- The rainproof roof of a vending robot's cabinet. A plastic cap above it is only for looks.
- Datum: front edge of this roof on the centreline, at the top of the cabinet frame; x rearwards, z up.
- Frame: aluminium rails 25 mm wide at y = −177.5 and 271.5. The rear panel's outer face is at x = 946, the right panel's at y = 286.
- On the left, the roof must also shelter a door whose face is at y = −286.
- In front stands a hollow plastic beam, open at the back. Two screws of 4.2 mm enter it from behind at y = ±200, z = 52. Inside the cap, 100 mm of height is free.
- Three tubes on the roof carry the cap, at x = 83, 483 and 883. Its screws, with 8 mm heads, are driven from below at y = −270, −60 and 235.
- Antenna: M12 stud at x = 263, y = −110.
- 20 needed each year.

A roof in one piece has no seam to leak, so I cut it from a single 2 mm sheet of 5052, which can be welded to the aluminium rails and cap tubes.

It measures 946 × 572 mm and ends flush with the rear and right panels. On the left it runs about 96 mm past the frame and covers the top of the door.

The front edge is folded up 89 mm. That one fold covers most of the beam's open back, gives its two screws something to pull against and stiffens the edge. It stays below the cap's top.

Nine 12 mm holes let the cap's screws and a driver pass from below. Those over the cabinet can be shut with rubber plugs; the three at y = −270 lie outside it. The antenna has a 12.3 mm hole, which its own base covers.

The part in build123d (millimetres):

```python
"""Roof sheet. The cabinet's tight roof, under the yellow cap; its upstand closes most of the back of the white beam.

The origin is the robot's, on the ground; the brief's datum lies at x = -413, y = 0, z = 966.
"""

from build123d import *

X = (1, 0, 0)
Z = (0, 0, 1)
UP = (Align.CENTER, Align.CENTER, Align.MIN)
CUT = Mode.SUBTRACT
CLEAR = {3: 3.4, 4: 4.5, 5: 5.5, 6: 6.6, 8: 9}  # ISO 273 medium
SHEET = 2  # all folded panels
DECK_TOP = 376
MOUNT_H = 8
GLAND_HOLE = 12.3
HEIGHT, CAB_BOTTOM, CAB_TOP = 1070, DECK_TOP + MOUNT_H, 968
CAB_REAR = 533
CAB_HALF = 286
FRAME_Z = (CAB_BOTTOM + SHEET, CAB_TOP - SHEET)
WHITE_BACK = -413
WHITE_POSTS = [(-250, 520), (-250, 900), (-200, 1018), (200, 1018)]  # y, z
BEARER_XS = (-330, 70, 470)
CAP_POST_YS = (-270, -60, 235)
CAP_POSTS = [(x, y) for x in BEARER_XS for y in CAP_POST_YS]
POST_ACCESS = 12
ANTENNA = (-150, -110)


def at(point, z=Z, x=None):
    """A place at point, with its own z along z."""
    return Plane(origin=point, z_dir=z, x_dir=x).location


def rounds(d, length, points, way=Z, mode=Mode.ADD):
    """Round bars that start at the points."""
    with Locations(*[at(p, way) for p in points]):
        Cylinder(d / 2, length, align=UP, mode=mode)


def holes(d, depth, points, way=Z):
    rounds(d, depth, points, way, CUT)


def bent(plane, t, *points):
    """The section of a folded sheet: the points follow one face, the metal lies on their left, the inner radius is t."""
    face = [Vector(p) for p in points]
    normals = [(b - a).normalized().rotate(Axis.Z, 90) for a, b in zip(face, face[1:])]
    corners = list(zip(face[1:], normals, normals[1:]))
    other = [face[0] + normals[0] * t, *[p + (m + n) * (t / (1 + m.dot(n))) for p, m, n in corners], face[-1] + normals[-1] * t]
    with BuildSketch(plane) as sketch:
        Polygon(*[(p.X, p.Y) for p in face + other[::-1]], align=None)
        for (p, m, n), q in zip(corners, other[1:]):
            outer, inner = (p, q) if m.cross(n).Z > 0 else (q, p)
            fillet(sketch.vertices().sort_by_distance(inner)[0], t)
            fillet(sketch.vertices().sort_by_distance(outer)[0], 2 * t)
    return sketch.sketch


with BuildPart() as roof:
    extrude(bent(Plane.XZ, SHEET, (WHITE_BACK, HEIGHT - 15), (WHITE_BACK, FRAME_Z[1]), (CAB_REAR, FRAME_Z[1])), CAB_HALF, both=True)
    holes(CLEAR[4], SHEET, [(WHITE_BACK, y, z) for y, z in WHITE_POSTS[2:]], X)
    holes(POST_ACCESS, SHEET, [(*p, FRAME_Z[1]) for p in CAP_POSTS])
    holes(GLAND_HOLE, SHEET, [(*ANTENNA, FRAME_Z[1])])

result = roof.part
```
